A robot vacuum cleaner has a round control panel on top. This part is its visible face: it frames three keys, shows three lamps and carries the circuit board behind them. Positions are from the panel's centre, depths from its outer face.

- Lies flush in a recess 110.9 mm in diameter and 1.5 mm deep.
- Keys 11 mm in diameter move at x = −16, 0 and 16, y = 0.
- Lamps at the same x, y = 12, shine through from behind. They should not show when off.
- Covers a 5 mm drilled mark in the recess floor at y = −45.
- The board is 1.6 mm thick, its near face 9.3 mm deep, with 2.7 mm holes at x = ±31, y = 0. The shell has sleeves there, at least 5.6 mm in bore, that end at the board.
- Touched daily by fingers.
- 50,000 a year.

The face has to pass lamp light yet hide what lies behind, so it is injection moulded in dark-tinted polycarbonate, with no holes over the lamps. A 110 mm disc leaves 0.45 mm all round in the recess, covers the drilled mark, and at 1.5 mm thick ends flush.

The key holes are 11.6 mm, which gives each key 0.3 mm a side.

Two bosses of 5.2 mm, slightly tapered, pass through the shell's sleeves and end at 9.1 mm, 0.2 mm short of the board. Each has a 1.85 mm hole for a 2.2 mm thread-forming screw. A 6.5 mm screw through the 1.6 mm board and the 0.2 mm gap leaves 4.7 mm in the boss. Tightening it clamps the shell between disc and board, so that no screw shows on the face. The gap is there for this: if the bosses ended at 9.3 mm like the sleeves, one moulded slightly long would meet the board first and leave the disc loose.

The hole runs down to 1 mm from the face, which keeps the boss from being a solid lump that would sink the visible surface. That alone is not enough: the wall round the hole is 1.68 mm, where about 0.9 mm is usual behind a 1.5 mm face, so a faint ring would be likely to sink over each boss. The disc is therefore also thinned to 1 mm in a ring 0.8 mm wide round each boss. This leaves 1.7 mm at the thickest spot of the boss's foot, where a hole that stopped at the back of an unthinned disc would leave 2.0 mm. A wider ring would thin that spot no further, and the clamped disc has nothing behind it there. The foot is still thicker than the face, so the first mouldings must be looked at for sink.

The part in CadQuery (millimetres):

```python
"""Fascia."""

import cadquery as cq

RIB_DRAFT = 0.6
SMALL_PILOT = 1.75
SMALL_BOSS = 5.2
FASCIA_R = 55
FASCIA_T = 1.5
FASCIA_BOSS_X = 31
FOOT_T, FOOT_RING = 1, 0.8  # the disc is thinned to this at each boss, and so far round it, against sink marks
BOSS_GAP = 0.2  # between boss and board, so that the screw clamps the shell
KEY_XS = (-16, 0, 16)
KEY_D = 11
PANEL_Z = 9.3

# The tinted disc round the keys
bosses = [(FASCIA_BOSS_X, 0), (-FASCIA_BOSS_X, 0)]
boss_h = PANEL_Z - BOSS_GAP - FOOT_T

fascia = (
    cq.Workplane("XY")
    .circle(FASCIA_R)
    .pushPoints([(x, 0) for x in KEY_XS])
    .circle(KEY_D / 2 + 0.3)
    .extrude(FASCIA_T)
    .faces(">Z")
    .workplane(origin=(0, 0, FASCIA_T))
    .pushPoints(bosses)
    .circle(SMALL_BOSS / 2 + FOOT_RING)
    .cutBlind(FOOT_T - FASCIA_T)
)

posts = (
    cq.Workplane("XY", origin=(0, 0, FOOT_T))
    .pushPoints(bosses)
    .circle(SMALL_BOSS / 2)
    .extrude(boss_h, taper=RIB_DRAFT)
)

result = (
    fascia.union(posts)
    .faces(">Z")
    .workplane(origin=(0, 0, PANEL_Z - BOSS_GAP))
    .pushPoints(bosses)
    .circle((SMALL_PILOT + 0.1) / 2)
    .cutBlind(-boss_h)
)
```
